Heights are from the pool floor, radii from the upright axis of a suction cleaner's head. This part joins the head's shell to the skirt and sole beneath, and comes off by hand.

- Shell: a floor 2.5 mm thick, underside at 29.5 mm, rising 0.9° to both sides. Its 99.3 mm hole has notches fore and aft to 53.4 mm radius, 50.8 and 60.8 mm wide.
- Valve: a plate of 46.9 mm radius, 48 mm wide, to be carried at 29.3 mm. Its mouth, 61 x 33 mm, hangs through to 13 mm.
- Sole: a plug of 51.25 mm radius, up to 15.5 mm, with a groove round it down to 8.5 mm and four barbs 17.2 mm wide, undersides at 12.05 mm. Its sleeve fits round the valve's mouth, so it cannot turn.
- Skirt: bore 108.6 mm, turning freely between 10.3 and 14.5 mm, to be kept from rising.

Water must flow freely into the shell above the plug. A pull of 150 N may lift the head off a stuck skirt. Chlorinated water, sun; 30,000 a year.

The foot is a bearing, a bayonet and a water inlet in one, injection moulded in UV-stabilised PP, which stands sun and chlorine and lets the wet skirt slide.

Its drum is 108 mm across with a 2.5 mm wall. Two lugs of 53 mm radius pass the shell's notches and turn 90° over its floor. They are 50 and 60 mm wide, so the foot goes in only one way round. Once the sole is on, its barbs and its sleeve keep the foot from turning back. Under 150 N the lugs' necks, about 117 mm x 1.85 mm together, carry 0.7 MPa in tension and some 10 MPa in bending, since the shell's rising floor meets the lugs at their outer edge, 4.4 mm from the necks' middle.

The roof has a bore of 43 mm radius. The valve's mouth passes it, while the plate rests on its edge. Four windows, 18 x 2.8 mm, catch the sole's barbs. Two ledges at 15 mm, each with a rib, keep the skirt down.

Above the plug three larger windows let water in: one of 56 x 8 mm and two of 39 x 10.5 mm. Four slides form the windows, the ledges and the groove under the lugs.

CAD program (CadQuery, mm):

```python
"""Foot."""

import math
import cadquery as cq

wall = 2.5
loose = 0.2
floor_z, floor_rise = 29.5, 0.9  # underside of the shell's floor in the middle; degrees by which it rises to both sides
plate_r = 46.9
foot_r, foot_neck_r, foot_flange_r = 54, 49.5, 53
foot_z = 8.5
foot_lugs_half = (25, 30)
foot_bore_r = 43
rear_window, rear_window_z = (56, 8), 21
side_window_x, side_window_z = (-49, -10), (16, 26.5)
catch_window = (18, 2.8)
catch_z = 13.4
ledge_r, ledge_x, ledge_z, ledge_round, rib_x, rib_thick = 62, (-9, 36), 15, 4, 3, 3.5
FAR = 900


def slope(degrees):
    return math.tan(math.radians(degrees))


def turned(points):
    """The solid of revolution about z of an outline in (r, z)."""
    return cq.Workplane("YZ").polyline(points).close().revolve(360, (0, 0, 0), (0, 1, 0))


foot_top = floor_z - loose
foot_flange_z = floor_z + wall + foot_flange_r * slope(floor_rise) + loose


def foot_rooms():
    """The hollow under the foot's roof, and the one above it with the roof's bore; the shell floods and drains there, beside the valve's plate."""
    inner, neck_r = foot_r - wall, plate_r + loose
    below = turned([(0, foot_z), (inner + 0.5, foot_z), (inner, foot_z + 0.8), (inner - 0.2, foot_top - wall), (0, foot_top - wall)])
    roof = [(0, foot_top - wall), (foot_bore_r, foot_top - wall), (foot_bore_r + 0.05, foot_top), (neck_r, foot_top)]
    return below, turned([*roof, (neck_r + 0.03, foot_top + 2), (neck_r + 0.5, foot_top + 2.6), (neck_r + 0.55, foot_flange_z + wall), (0, foot_flange_z + wall)])


def make_foot():
    foot = turned([(0, foot_z), (foot_r - 0.5, foot_z), (foot_r, foot_z + 0.5), (foot_r, foot_top), (foot_neck_r, foot_top), (foot_neck_r, floor_z + wall), (0, floor_z + wall)])

    # the bayonet's lugs
    left_half, right_half = foot_lugs_half
    lugs_room = (
        cq.Workplane("XY")
        .polyline([(-left_half, -FAR), (left_half, -FAR), (left_half, 0), (right_half, 0), (right_half, FAR), (-right_half, FAR), (-right_half, 0), (-left_half, 0)])
        .close()
        .extrude(FAR)
    )
    lugs = turned([(0, floor_z), (foot_neck_r, floor_z), (foot_neck_r, foot_flange_z), (foot_flange_r, foot_flange_z), (foot_flange_r, foot_flange_z + wall - 0.6), (foot_flange_r - 0.6, foot_flange_z + wall), (0, foot_flange_z + wall)])
    foot = foot.union(lugs.intersect(lugs_room))

    # the ledges that keep the skirt down, and their ribs
    ledges_room = (
        cq.Workplane("XY")
        .polyline([(ledge_x[0] - 1, 0), (ledge_x[0] + 1, -2 * ledge_r), (ledge_x[1] - 4, -2 * ledge_r), (ledge_x[1] + 2, 0), (ledge_x[1] - 4, 2 * ledge_r), (ledge_x[0] + 1, 2 * ledge_r)])
        .close()
        .extrude(foot_top)
        .intersect(cq.Workplane("XY").circle(ledge_r).extrude(foot_top))
        .edges("|Z")
        .filter(lambda e: abs(e.Center().y) > 1)
        .fillet(ledge_round)
    )
    ledges = turned([(foot_r - 1, ledge_z), (ledge_r + 1, ledge_z + 0.3), (ledge_r + 1, ledge_z + wall - 0.3), (foot_r - 1, ledge_z + wall)])
    ribs = (
        cq.Workplane("XY", origin=(rib_x, 0, ledge_z + 1))
        .polyline([(x * (rib_thick / 2 - 0.15 * bool(y)), y * (ledge_r - 0.6)) for x, y in ((-1, 0), (-1, -1), (1, -1), (1, 0), (1, 1), (-1, 1))])
        .close()
        .extrude(foot_top - ledge_z - 1)
    )
    foot = foot.union(ledges.intersect(ledges_room).union(ribs))

    for room in foot_rooms():
        foot = foot.cut(room)

    side_windows = (
        cq.Workplane("XZ")
        .center(sum(side_window_x) / 2, sum(side_window_z) / 2)
        .slot2D(side_window_x[1] - side_window_x[0], side_window_z[1] - side_window_z[0])
        .extrude(ledge_r, both=True)
    )
    rear = (
        cq.Workplane("YZ", origin=(0, 0, rear_window_z))
        .rect(*rear_window)
        .extrude(ledge_r)
        .edges("|X")
        .fillet(2.5)
    )
    foot = foot.cut(side_windows).cut(rear)
    for side in ("YZ", "XZ"):
        foot = foot.cut(cq.Workplane(side, origin=(0, 0, catch_z)).rect(*catch_window).extrude(ledge_r, both=True))
    return foot


result = make_foot()
```
